Inside a robotic mower's sealed body the main circuit board, 190 × 56 mm and about 0.15 kg, must stand upright on its long edge. From the middle of the board's back face, its eight holes for 2.9 × 9.5 mm tapping screws lie at ±30 and ±90 mm along and ±23 mm up, and soldered tails stand out up to 3 mm; two 9 mm posts for 4.2 mm screws end 22 mm below the middle, ±78 mm along and 18 mm behind. A drum's flange comes to 25 mm behind the board, which is fed from an 18 V battery through a 10 A fuse, so the support must not feed a flame. 30,000 a year.

The board can't stand on two posts behind it by itself, so a lattice takes its eight screws and turns the load through a right angle into two feet. It is moulded in self-extinguishing ABS, since a fault behind a 10 A fuse can still heat the board.

The lattice is 2.5 mm thick and stands 4 mm behind the board on bosses, which clears the 3 mm tails. Three windows of 46 × 28 mm save material and let air reach the board's back. Ribs reach 12 mm behind the board and stiffen the frame, well short of the drum.

Each foot is 16 mm wide and 3.1 mm thick, with a 4.6 mm hole for a screw from above. At three times the board's weight the feet bend at under 3 MPa.

The mould parts at the lattice's back, and a slide forms each foot's sole and hole.

The model, in FreeCAD:

```python
"""Board carrier. A lattice behind the main board, in the board's own axes, with two feet.

The origin is the middle of the board's back face; x runs along the board, y up and z out of its front.
MAIN_Y, MAIN_Z, CARRIER_FEET and CARRIER_SEAT are places in the mower, whose y runs to its rear and z up from the ground.
"""

import math
import FreeCAD as App
import Part
from FreeCAD import Vector

MAIN_BOARD, MAIN_Y, MAIN_Z = (190, 56), -64, 121
MAIN_HOLES = [(x, y) for x in (-90, -30, 30, 90) for y in (-23, 23)]
CARRIER_FEET, CARRIER_SEAT = (78, -82), 99
CLEAR = 4.6
SMALL_PILOT = 2.3


def tan(degrees):
    return math.tan(math.radians(degrees))


def both_sides(points):
    return [(side * x, *rest) for x, *rest in points for side in ((1, -1) if x else (1,))]


def rounded(width, length, radius, root, tip, at=((0, 0),)):
    """Upright blocks centred on the places at, with round corners if they have a radius."""
    blocks = []
    for x, y in at:
        block = Part.makeBox(width, length, abs(tip - root), Vector(x - width / 2, y - length / 2, min(root, tip)))
        if radius:
            block = block.makeFillet(radius, [e for e in block.Edges if e.BoundBox.ZLength > abs(tip - root) / 2])
        blocks.append(block)
    return blocks


def rectangle(width, length, x, y, z):
    w, l = width / 2, length / 2
    return Part.makePolygon([Vector(x + i * w, y + j * l, z) for i, j in ((-1, -1), (1, -1), (1, 1), (-1, 1), (-1, -1))])


def draw(width, length, at, root, tip, draft=0.5):
    """Rectangular blocks from the height root to the height tip, narrowing by their draft."""
    less = 2 * abs(tip - root) * tan(draft)
    return [
        Part.makeLoft([rectangle(width, length, x, y, root), rectangle(width - less, length - less, x, y, tip)], True, True)
        for x, y in at
    ]


def pins(at, d, root, tip, draft=0.5):
    """Round bosses, d across at their root and narrower toward their tip."""
    high = abs(tip - root)
    way = Vector(0, 0, 1 if tip > root else -1)
    return [Part.makeCone(d / 2, d / 2 - high * tan(draft), high, Vector(x, y, root), way) for x, y in at]


def pilots(at, d, mouth, floor):
    """Cored holes for screws that form their own thread, d across at half their depth."""
    return pins(at, d + abs(floor - mouth) * tan(0.6), mouth, floor, 0.6)


(w, l), seat, reach = MAIN_BOARD, CARRIER_SEAT - MAIN_Z, CARRIER_FEET[1] - MAIN_Y

carrier = rounded(w + 4, l + 2, 3, -4, -6.5)[0]
carrier = carrier.cut(rounded(46, 28, 4, -4, -6.5, [(x, 2) for x in (-57, 0, 57)]))
carrier = carrier.fuse(draw(16, 6.2, both_sides([(CARRIER_FEET[0], seat)]), -5, reach - 6)).removeSplitter()
carrier = carrier.cut(rounded(18, 6, 0, -6.5, reach - 6, both_sides([(CARRIER_FEET[0], seat - 3)]))).removeSplitter()

for ribs in (
    draw(2 * CARRIER_FEET[0] + 14, 2, [(0, 19)], -5, -12, 1),
    draw(60, 2, [(0, -15)], -5, -12, 1),
    draw(2, 40, both_sides([(30, 0), (CARRIER_FEET[0] + 6.5, -1)]), -5, -12, 1),
):
    carrier = carrier.fuse(ribs).removeSplitter()

carrier = carrier.fuse(pins(MAIN_HOLES, 6.6, -5, 0)).removeSplitter()
carrier = carrier.fuse(pins(MAIN_HOLES, 6.6, -5, -10.5)).removeSplitter()
carrier = carrier.cut(pilots(MAIN_HOLES, SMALL_PILOT, 0, -9))
carrier = carrier.cut([
    Part.makeCylinder(CLEAR / 2, 4, Vector(x, seat - 0.5, reach), Vector(0, 1, 0))
    for x, _ in both_sides([CARRIER_FEET])
])

result = carrier.removeSplitter()
Part.show(result)
```
